Please design the main length of the left runway beam of a gantry robot, 50 a year. Lengths count from its near end, heights from its top face, widths from the rail's centre line.

- Column centres are at 145 and 6,145 mm. The runway is 6,290 mm long, but this piece may be 6,000 mm long at most; a 290 mm stub is joined to it over the far column.
- A guide rail's seat, 4 mm thick, is welded on top: M6 every 60 mm from 700 mm on.
- A rack's seat, 5 mm thick, is welded to the inner face, which lies 85 mm from the rail's centre: M6 every 125.66 mm from 66 mm on, 58 mm down.
- An end stop sits at 660 mm on a pad of its own, 4 mm thick and welded on top, with M8 on 32 mm across by 28 mm along.
- A load of 1,220 N rolls along it. The sag that this load adds must stay below 5 mm even if the ends turn freely.
- Machines stand below, so keep it under 140 mm high. Both ends get welded shut.

Sag over 6 m decides the section. Rectangular tube of 170 x 120 x 5 mm has I = 6.4 million mm⁴, and 1,220 N at mid-span bends it 1,220 x 6,000³ / (48 x 210,000 x 6.4 million) = 4.1 mm. Aluminium of that size would sag three times as much, so it is S235, which also takes the welded seats.

The width follows from the inner face: 85 mm each side of the rail puts the load over the middle of the tube. The height stays 20 mm under the limit.

The tube is sawn to 6,000 mm. Its threads are drilled and tapped after the seats are on, through seat and wall together. The M6 rail screws then have 4 + 5 = 9 mm of steel, where the wall alone offers 5. This length takes 89 rail threads, 48 rack threads and the four M8 of the stop; the rest fall in the stub.

A 4 mm hole in the underside vents the beam while its ends are welded shut.

CAD program (CadQuery, mm):

```python
"""Left beam tube. x = 0 is the rail's centre line, with the inner face at +x; y = 0 is the middle of this length, with the near end at y = -3000; z = 0 is the underside, with the top face at z = 120."""

from math import pi
import cadquery as cq

RUN = 6000
TUBE_R = 12
TUBE_WALL = 5
PLATE_T = 20
HEAD_L = 300
HEAD_Z = 1485
LEVEL_GAP = 3
BEAM_W, BEAM_H, CAP_T = 170, 120, 5
BEAM_L = RUN + HEAD_L - 2 * CAP_T
STOCK_L = 6000  # a stub is butt-welded on over the far column
STUB_L = BEAM_L - STOCK_L
BEAM_PARTS = {STOCK_L: -STUB_L / 2, STUB_L: STOCK_L / 2}  # the middle of each length along the beam
BEAM_Z = HEAD_Z + LEVEL_GAP + PLATE_T
SEAT_LENGTHS = 3
RAIL_SEAT_HOLES = 31
X_RACK_Z = 1562
VENT_D = 4  # vents for welding
X_STOP = (55, 50, 50)
X_STOP_PITCH = (32, 28)
BUFFER = (30, 40, 8, 12)
X_TRAVEL = 5100
X_NEAR = 610
RAIL_PITCH = 60
MODULE = 2
TOOTH_PITCH = pi * MODULE
RACK_HOLE = 8
RACK_HOLE_TEETH = 20
RACK_SEAT_TEETH, RACK_STUB_TEETH = 320, 40  # the lengths of the rack's seat and of its stub, with which the rack ends
SEAT_TEETH = SEAT_LENGTHS * RACK_SEAT_TEETH + RACK_STUB_TEETH
RACK_SEAT_Y = (RUN - SEAT_TEETH * TOOTH_PITCH) / 2
SADDLE_FRONT = -30
SADDLE_BACK = 340
X_MIDDLE = X_NEAR + (X_TRAVEL + SADDLE_FRONT + SADDLE_BACK) / 2
X_STOP_OFF = (X_TRAVEL + SADDLE_BACK - SADDLE_FRONT + X_STOP[1]) / 2 + BUFFER[1]
SIDES = (-1, 1)


def corners(a, b=None):
    """The four corners of a centred rectangle or square."""
    return [(i * a / 2, j * (b or a) / 2) for i in SIDES for j in SIDES]


def row(count, pitch):
    """Evenly spaced places about zero."""
    return [(k - (count - 1) / 2) * pitch for k in range(count)]


def rack_holes(teeth):
    return [k * TOOTH_PITCH for k in range(RACK_HOLE_TEETH // 2, teeth, RACK_HOLE_TEETH)]


RAIL_SEATS = row(SEAT_LENGTHS, RAIL_SEAT_HOLES * RAIL_PITCH)
X_RACK_HOLES = [RACK_SEAT_Y + s - RUN / 2 for s in rack_holes(SEAT_TEETH)]
X_STOP_HOLES = [(x, s * X_STOP_OFF + y) for s in SIDES for x, y in corners(*X_STOP_PITCH)]


def box_tube(w, h, wall, r, length):
    """A length of hollow section along y, centred on the origin."""
    bore = cq.Workplane("XY").box(w - 2 * wall, length, h - 2 * wall).edges("|Y").fillet(r - wall)
    return cq.Workplane("XY").box(w, length, h).edges("|Y").fillet(r).cut(bore)


length = STOCK_L

shift = X_MIDDLE - RUN / 2
middle = -BEAM_PARTS[length]
top = cq.Workplane("XY", origin=(0, middle, BEAM_H))
inner = cq.Workplane("YZ", origin=(BEAM_W / 2, middle, 0))

vent = cq.Workplane("XY", origin=(0, middle, 0)).circle(VENT_D / 2).extrude(TUBE_WALL)
rail_holes = (
    top.pushPoints([(0, shift + at + y) for at in RAIL_SEATS for y in row(RAIL_SEAT_HOLES, RAIL_PITCH)])
    .circle(6 / 2)
    .extrude(-TUBE_WALL)
)
stop_holes = top.pushPoints([(x, shift + y) for x, y in X_STOP_HOLES]).circle(8 / 2).extrude(-TUBE_WALL)
rack_screws = (
    inner.pushPoints([(y, X_RACK_Z + RACK_HOLE - BEAM_Z) for y in X_RACK_HOLES])
    .circle(6 / 2)
    .extrude(-TUBE_WALL)
)

result = (
    box_tube(BEAM_W, BEAM_H, TUBE_WALL, TUBE_R, length)
    .translate((0, 0, BEAM_H / 2))
    .cut(vent)
    .cut(rail_holes)
    .cut(stop_holes)
    .cut(rack_screws)
)
```
